- Job: joins one landing strut of a 25 kg drone to the underside of its body.
- Datum: the point where the strut's axis meets the level mounting face; x outward.
- Body: M4 threads above the face at (-18, 0), (2, 17) and (2, -17).
- Strut: 20 mm aluminium tube, leaning outward by 21 degrees as it goes down. Its upper end lies 7 mm down the axis. A 4.3 mm cross hole, in the plane of the lean, lies 28 mm down.
- 3 g landing on one side: on average 370 N upward at the strut's foot, 176 mm outward of the datum.
- The strut must sit without play, and come out with hand tools.
- Outdoors, in crop spray.
- 6,000 a year.

The landing puts 370 x 0.176 = 65 N m into this joint. The single inner screw pulls against the flange's outer edge, 32 mm away, with about 2 kN, which an M4 stainless screw bears.

A380 die casting forms the leaning socket, flange and ears in one piece at 6,000 a year. Only the seat is bored, and the holes drilled. The seat grips 39 mm of strut. Its wall grows from about 2 mm at the mouth to nearly 3 mm at the strut's upper end, where the bending stress is about 64 N m / 1,100 mm³ = 58 MPa.

A plain bore would rattle, so the socket is slit by 2 mm on its inner side. The pinch screw lies only 13.5 mm from the strut's axis, in ears 22 mm wide, so it pulls the wall round the tube instead of bending the ears. A cross screw secures the strut, and its seats run up to the flange so that the die draws. Powder paint protects the casting.

The model, in build123d:

```python
"""Leg socket."""

import math
from functools import cache
from build123d import *

M4_CLEAR = 4.5
SEAT_PLAY = 0.1
LEAD_IN = 0.5
LEAN = 21
LEG_D = 20
CROSS_HOLE = 4.3
SLIT = 2
PINCH_SEAT = 10
SPOT_D, SPOT_X = 10.5, 13  # the cross screw's raised seats: their width, and how far their faces lie from the strut's axis
MOUNT_T, MOUNT_L, MOUNT_SEAT, MOUNT_SCREW_S, MOUNT_D, MOUNT_EAR_R = 7, 46, 7, 28, 26, 5.5
MOUNT_SLIT_L, MOUNT_SLIT_DRAFT = 30, 1.5
MOUNT_PINCH_R, MOUNT_PINCH_W, MOUNT_PINCH_ROOT, MOUNT_BLEND_R = 13.5, 22, 4, 8  # a socket's screw lies close to the strut, in wide ears; how far from the axis they spring, and their blend into the wall
MOUNT_THROAT = 15
MOUNT_SCREWS = [(-18, 0), (2, -17), (2, 17)]
MOUNT_CORNERS = [(-19.5, 0), (-2.5, -5.5), (0.5, -17), (8.5, -5), (8.5, 5), (0.5, 17), (-2.5, 5.5)]  # centres of the flange's round corners


def tan(degrees):
    return math.tan(math.radians(degrees))


def outline(corners, plane=Plane.XY):
    """A polygon on a plane, whichever way round its corners run."""
    turn = sum(a[0] * b[1] - a[1] * b[0] for a, b in zip(corners, corners[1:] + corners[:1]))
    with BuildSketch(plane) as sketch:
        Polygon(*(corners if turn > 0 else corners[::-1]), align=None)
    return sketch.sketch


def turned(profile, axis=Axis.Z, arc=360, start=45):
    """A solid of revolution from (along the axis, radius) corners."""
    with BuildPart() as solid:
        if axis == Axis.Z:
            revolve(outline([(r, z) for z, r in profile], Plane.XZ), axis, arc)
        else:
            revolve(outline(profile, Plane.XY.rotated((start, 0, 0))), axis, arc)
    return solid.part


def mount_plan(grow=0, z=0):
    """The leg socket's flange, z below the plate: it follows the lean of the strut."""
    with BuildSketch(Plane.XY.offset(z)) as plan:
        with Locations((-z * tan(LEAN), 0)):
            add(outline(MOUNT_CORNERS))
        offset(amount=MOUNT_EAR_R + grow)
    return plan.sketch


def tube_seat(d, mouth, floor):
    """A bored seat along x for a tube, with its lead-in."""
    seat, inward = (d + SEAT_PLAY) / 2, math.copysign(LEAD_IN, floor - mouth)
    return turned([(mouth, 0), (mouth, seat + LEAD_IN), (mouth + inward, seat), (floor, seat), (floor, 0)], Axis.X)


UP_THE_STRUT = Rot(0, -LEAN, 0)


def mount_core():
    return turned([(-MOUNT_L - 1, 0), (-MOUNT_L - 1, LEG_D / 2 - 0.25), (-MOUNT_SEAT - 0.4, LEG_D / 2 - 1.3), (-MOUNT_SEAT - 0.4, MOUNT_THROAT / 2), (6, MOUNT_THROAT / 2 - 0.7), (6, 0)])


MOUNT_PINCH = UP_THE_STRUT * Pos(-MOUNT_PINCH_R, 0, PINCH_SEAT / 2 - MOUNT_L)
MOUNT_SPOTS = [UP_THE_STRUT * Pos(0, 0, -MOUNT_SCREW_S) * Rot(0, a, 0) * Pos(0, 0, SPOT_X) for a in (90, -90)]


@cache
def mount_casting():
    """The leg socket before its seat is bored; z = 0 on the face that lies against the plate. Slit and ears look inward."""
    inward, reach = Plane(UP_THE_STRUT * Pos(-MOUNT_PINCH_ROOT, 0, -MOUNT_L) * Rot(0, -90, 0)), MOUNT_PINCH_R + PINCH_SEAT / 2 - MOUNT_PINCH_ROOT
    with BuildPart() as mount:
        loft([mount_plan(), mount_plan(-0.3, -MOUNT_T)])
        with Locations(UP_THE_STRUT):
            add(turned([(-MOUNT_L, 0), (-MOUNT_L, MOUNT_D / 2 - 0.8), (5.5, MOUNT_D / 2 + 0.1), (5.5, 0)]))
        with BuildSketch(inward):
            Rectangle(PINCH_SEAT + 0.5, MOUNT_PINCH_W, align=(Align.MIN, Align.CENTER))
        extrude(amount=reach, taper=0.6)
        fillet(mount.edges(Select.NEW).sort_by(lambda edge: abs(edge.center().Y))[-2:], MOUNT_BLEND_R)
        fillet(mount.edges().filter_by(Axis.Y).sort_by_distance(inward.from_local_coords((PINCH_SEAT / 2, 0, reach)))[:2], 4)
        with BuildSketch(Plane(UP_THE_STRUT).offset(-MOUNT_SCREW_S - SPOT_D / 2)):
            Rectangle(2 * (SPOT_X - SPOT_D * tan(0.6)), SPOT_D)
        extrude(amount=MOUNT_L, taper=-0.6)  # the cross screw's seats run up to the flange, so that the die draws
        with BuildSketch(inward):
            SlotOverall(2 * MOUNT_SLIT_L, SLIT)
        extrude(amount=reach, taper=-MOUNT_SLIT_DRAFT, mode=Mode.SUBTRACT)
        with Locations(UP_THE_STRUT):
            add(mount_core(), mode=Mode.SUBTRACT)
        split(bisect_by=Plane.XY, keep=Keep.BOTTOM)
    return mount.part


with BuildPart() as mount:
    add(mount_casting())
    with Locations(UP_THE_STRUT * Rot(0, -90, 0)):
        add(tube_seat(LEG_D, -MOUNT_L, -MOUNT_SEAT), mode=Mode.SUBTRACT)
    with Locations(*MOUNT_SPOTS):
        Hole(CROSS_HOLE / 2, 5)
    with Locations(MOUNT_PINCH):
        Cylinder(CROSS_HOLE / 2, MOUNT_PINCH_W, rotation=(90, 0, 0), mode=Mode.SUBTRACT)
    with Locations(*MOUNT_SCREWS):
        Hole(M4_CLEAR / 2, MOUNT_T)

result = mount.part
```
